Copper wire in a 220 V motor must be kept off the steel of its slots, and this part does it; twelve go in each motor, 240,000 a year. Measured from the motor's axis, a slot runs from 31 to 43.3 mm and widens from 8.3 to 14.9 mm, with 0.5 mm corner radii at the narrow end and 1.5 mm at the wide one; a 3 mm mouth opens inward, and the slot is 95 mm long including the plastic end pieces. A winding needle enters through the mouth, after which a wedge 7.5 mm wide and 0.5 mm thick closes the slot from inside, and the winding is expected to reach about 115 °C.

Room taken by insulation is lost to copper, so the liner is only 0.25 mm thick: class F DMD, a PET film faced with polyester mat. A steel-rule die cuts it flat, and it is folded hot over a form of the slot.

- It covers floor and flanks and turns in under both tooth tips. Without these lips the first wires could touch the tips' steel.
- The lips leave 3.2 mm open, slightly more than the 3 mm mouth, so the needle does not catch them.
- The wedge laps each lip by 2.15 mm. With the wedge's and the film's thickness, the path from copper to iron is 2.9 mm.
- At 95 mm the liner ends flush with the plastic end pieces.
- The folds follow the slot's corner radii, so the film lies against the steel.

Class F film suits the expected 115 °C with room to spare, but hot folding adds a cost still to be settled.

The model, in build123d:

```python
"""Slot liner. Folded film: it lies on the slot's floor and flanks, and turns in under both tooth tips."""

from math import cos, radians, sin, tan
from build123d import *

STACK = 90  # the 6 Nm length; each Nm less takes 15 off the stack and the housing
SLOTS = 12
TOOTH_W = 8
SLOT_FROM = 31
SLOT_TO = 43.3
SLOT_ROUND = 1.5
HALF_SLOT = 180 / SLOTS
LINER_T, LINER_ROUND, LINER_MOUTH = 0.25, 0.5, 3.2  # its lips lie under the tooth tips, and leave this much open for the winding needle
INSULATOR_T = 2.5
WOUND_LENGTH = STACK + 2 * INSULATOR_T


def slope(degrees):
    return tan(radians(degrees))


def rounding(before, corner, after):
    """Start, middle and end of the arc that rounds a corner (x, y, radius)."""
    at = Vector(corner[:2])
    u, v = ((Vector(p[:2]) - at).normalized() for p in (before, after))
    half = radians(u.get_angle(v)) / 2
    return at + u * (corner[2] / tan(half)), at + (u + v).normalized() * (corner[2] / sin(half) - corner[2]), at + v * (corner[2] / tan(half))


def outline(corners, plane=Plane.XY):
    """A sketch through corners (x, y), or (x, y, radius) where they are rounded."""
    if sum(a[0] * b[1] - b[0] * a[1] for a, b in zip(corners, corners[1:] + corners[:1])) < 0:
        corners = corners[::-1]
    turns = [rounding(corners[k - 1], c, corners[(k + 1) % len(corners)]) if c[2:] else (Vector(c),) for k, c in enumerate(corners)]
    edges = []
    for turn, following in zip(turns, turns[1:] + turns[:1]):
        edges += [Edge.make_three_point_arc(*turn)] if turn[1:] else []
        edges.append(Edge.make_line(turn[-1], following[0]))
    with BuildSketch(plane) as sketch:
        add(Face(Wire(edges)))
    return sketch.sketch


def slot_half_width(reach, inset=0):
    """Half a slot's width at that reach from the axis, between teeth with parallel sides."""
    return reach * slope(HALF_SLOT) - (TOOTH_W / 2 + inset) / cos(radians(HALF_SLOT))


def liner_face(inset):
    """From the floor's corner to the lip's edge: the liner's face on the iron, or the one that lies inset from it."""
    floor, tips = SLOT_TO - inset, SLOT_FROM + inset
    return [(floor, slot_half_width(floor, inset), SLOT_ROUND - inset), (tips, slot_half_width(tips, inset), LINER_ROUND - inset), (tips, LINER_MOUTH / 2)]


side = liner_face(0) + liner_face(LINER_T)[::-1]
with BuildPart() as part:
    extrude(outline(side + [(x, -y, *rest) for x, y, *rest in side[::-1]]), amount=WOUND_LENGTH)

result = part.part
```
